Please design the screwed closure for the rear of a small air cylinder. Measure from the housing's rear face, positive inward. The housing has a 14.6 mm seat, 1.5 mm deep, for an O-ring of 13 × 1 mm, then an M14 × 0.5 thread to 4.85 mm. Air enters the cylinder just beyond 5 mm. An M5 stroke-setting screw passes through the centre from inside. Its head, 9 mm across and 1.9 mm thick, must stop it from being unscrewed outward, with its seat at 0.8 mm. A magnet 10 mm across on the piston comes back to 3.7 mm. Outside, a lock nut with 8 mm flats and a 7 mm sealing insert tightens against the cap. Loads are 8 bar and 400 N blows on the screw. Mechanics remove the cap with a spanner. The yearly quantity is 800.

The piston's magnet comes close, so the cap is 303 stainless, which hardly draws the field and does not rust in damp air. It is turned, with both threads and the O-ring's neck in one chucking so that they run true.

A 10.6 mm well, from 0.8 mm to the inner end at 4 mm, takes the screw's head and lets the magnet enter. Its floor keeps the screw captive. From floor to outer face is 4.8 mm, or six turns of M5.

The neck is 13 mm, so the 1 mm ring is squeezed to 0.8 mm, or 20%. The outer thread is 2.5 mm long. Pressure over the 14.6 mm seat adds 134 N to the blow, and the 534 N total is light for four full turns of M14.

The 15.8 mm flange seats on the housing, and two flats 13 mm apart take a spanner. The cap ends at 4 mm, short of the air inlet.

The part in FreeCAD (millimetres):

```python
"""Rear cap. Along z; its flange seats on z = 0."""

import FreeCAD as App
import Part
from FreeCAD import Vector

M5 = (5, 0.8)
CAP_THREAD = (14, 0.5)
EDGE = 0.4  # lead-in at the outer thread's inner end
LEAD = 0.3  # chamfer on the flange's outer edge
CORD_GROOVE = 1.5
CAP_FLANGE_D, CAP_FLANGE_L, CAP_FLATS, CAP_FLATS_L = 15.8, 4, 13, 2.5
CAP_NECK_D, CAP_L = 13, 4
WELL_D, WELL_X = 10.6, 0.8

r, flange_r, well_r = CAP_THREAD[0] / 2, CAP_FLANGE_D / 2, WELL_D / 2
points = [(M5[0] / 2, -CAP_FLANGE_L), (flange_r - LEAD, -CAP_FLANGE_L), (flange_r, LEAD - CAP_FLANGE_L), (flange_r, 0), (CAP_NECK_D / 2, 0),
          (CAP_NECK_D / 2, CORD_GROOVE), (r, CORD_GROOVE), (r, CAP_L - EDGE), (r - EDGE, CAP_L), (well_r, CAP_L),
          (well_r, WELL_X), (M5[0] / 2, WELL_X)]
profile = Part.makePolygon([Vector(x, 0, z) for x, z in points + points[:1]])
cap = Part.Face(profile).revolve(Vector(0, 0, 0), Vector(0, 0, 1), 360)

for y in (CAP_FLATS / 2, -CAP_FLATS / 2 - CAP_FLANGE_D):
    cap = cap.cut(Part.makeBox(2 * CAP_FLANGE_D, CAP_FLANGE_D, CAP_FLATS_L, Vector(-CAP_FLANGE_D, y, -CAP_FLANGE_L)))

result = cap
Part.show(result)
```
